Closes the small gearbox that turns a vacuum robot's brush roller, and carries the outer ends of two axes. Datum: the case's rim is z 0, outward is +z, the roller's axis is at (0, 0), mm.
- Rim outline, drawn taut round circles: (0, 0) radius 15.7; (14, ±22.5) radius 3.2; (39.2, ±7.5) radius 7; (49.5, 0) radius 3.2.
- Acetal journal at (0, 0): about 3.95 across, ends at z 1.6, turns at 1,190 rpm with 1.7 N, 10 N in a jam.
- Fixed steel pin at (19.2, 0): 2.0 across, ends at z 0.8, up to 16 N.
- The gear on that pin reaches z −0.9.
- Screws of 2.2 at (14, ±22.5) and (49.5, 0).
- Hair and dust outside.
- 60,000 a year.

At 1.7 N a ball bearing isn't worth its price, so the cover itself is the bearing. PA6 runs well against acetal. The plate is 1.6 mm thick, and its 4.1 mm hole has a chamfered mouth, which leaves about 1.2 mm of bearing length: 1.7 / (3.95 × 1.2) = 0.36 MPa at 0.25 m/s. Wear should be tested over the robot's life.

If this hole went right through, the gap of about 0.08 mm round the journal would let dust and fine hair into a dry bearing. So it has a closed cap on the outside, 6.5 mm across and up to z 2.8, in which the hole ends at z 2.0: that leaves 0.4 mm beyond the journal and a 0.8 mm end wall, and stays lower than the screw heads.

The steel pin ends only 0.8 mm into the plate, too short a hold. I add a boss, 6 mm across and 0.7 deep, on the inside. It stays 0.2 mm off the gear and brings the seat to 1.5 mm with its chamfer. The hole is blind, so the pin can't work outward.

Otherwise it is a flat injection moulding that follows the rim, with three plain screw holes and no side cores.

The part in CadQuery (millimetres):

```python
"""Roller cover."""

import math
import cadquery as cq

DRAFT = 1
SMALL = dict(d=2.2, boss=4.8, pilot=1.75, depth=6.6, hole=2.5)
MODULE = 0.8
PINION_TEETH = 10
WHEEL_TEETH = 40
STAGE = MODULE * (PINION_TEETH + WHEEL_TEETH) / 2
COVER_T = 1.6
LEAD_IN = 0.4  # the chamfer at the mouth of a seat
ROLLER_TEETH = (16, 32)
ROLLER_STAGE = MODULE * sum(ROLLER_TEETH) / 2
ROLLER_TRAIN = ROLLER_STAGE + STAGE
ROLLER_SCREWS = [(14, -22.5), (14, 22.5), (49.5, 0)]


def hull(*circles):
    """The outline drawn taut round circles (x, y, r), which are given anticlockwise."""
    ways = []
    for (x0, y0, r0), (x1, y1, r1) in zip(circles, circles[1:] + circles[:1]):
        ways.append(math.atan2(y1 - y0, x1 - x0) - math.acos((r0 - r1) / math.hypot(x1 - x0, y1 - y0)))
    on = lambda c, a: (c[0] + c[2] * math.cos(a), c[1] + c[2] * math.sin(a))
    outline = cq.Workplane("XY").moveTo(*on(circles[0], ways[-1]))
    for k, circle in enumerate(circles):
        start, turn = ways[k - 1], (ways[k] - ways[k - 1]) % math.tau
        outline = outline.threePointArc(on(circle, start + turn / 2), on(circle, ways[k]))
        if k < len(circles) - 1:
            outline = outline.lineTo(*on(circles[k + 1], ways[k]))
    return outline.close()


def roller_case_outline():
    (a, b), nose = [(x, y, 3.2) for x, y in ROLLER_SCREWS[:2]], (*ROLLER_SCREWS[2], 3.2)
    return hull((0, 0, 15.7), a, (ROLLER_TRAIN, -7.5, 7), nose, (ROLLER_TRAIN, 7.5, 7), b)


cover = roller_case_outline().extrude(COVER_T)
cover = cover.union(cq.Workplane("XY", origin=(ROLLER_STAGE, 0, 0)).circle(6 / 2).extrude(-0.7))
# a cap that keeps hair and dust from the journal
cover = cover.union(cq.Workplane("XY", origin=(0, 0, COVER_T)).circle(6.5 / 2).extrude(2.8 - COVER_T, taper=DRAFT))

# the journal's seat
cover = cover.cut(cq.Workplane("XY").circle(4.1 / 2).extrude(2))
cover = cover.edges(cq.selectors.BoxSelector((-3, -3, -0.1), (3, 3, 0.1), boundingbox=True)).chamfer(LEAD_IN)

# the blind seat in the boss
cover = cover.cut(cq.Workplane("XY", origin=(ROLLER_STAGE, 0, -0.7)).circle(2 / 2).extrude(0.7 + 0.85))
cover = cover.edges(
    cq.selectors.BoxSelector((ROLLER_STAGE - 2, -2, -0.8), (ROLLER_STAGE + 2, 2, -0.6), boundingbox=True)
).chamfer(LEAD_IN)

# the screw holes
cover = cover.cut(cq.Workplane("XY").pushPoints(ROLLER_SCREWS).circle(SMALL["hole"] / 2).extrude(COVER_T))

result = cover
```
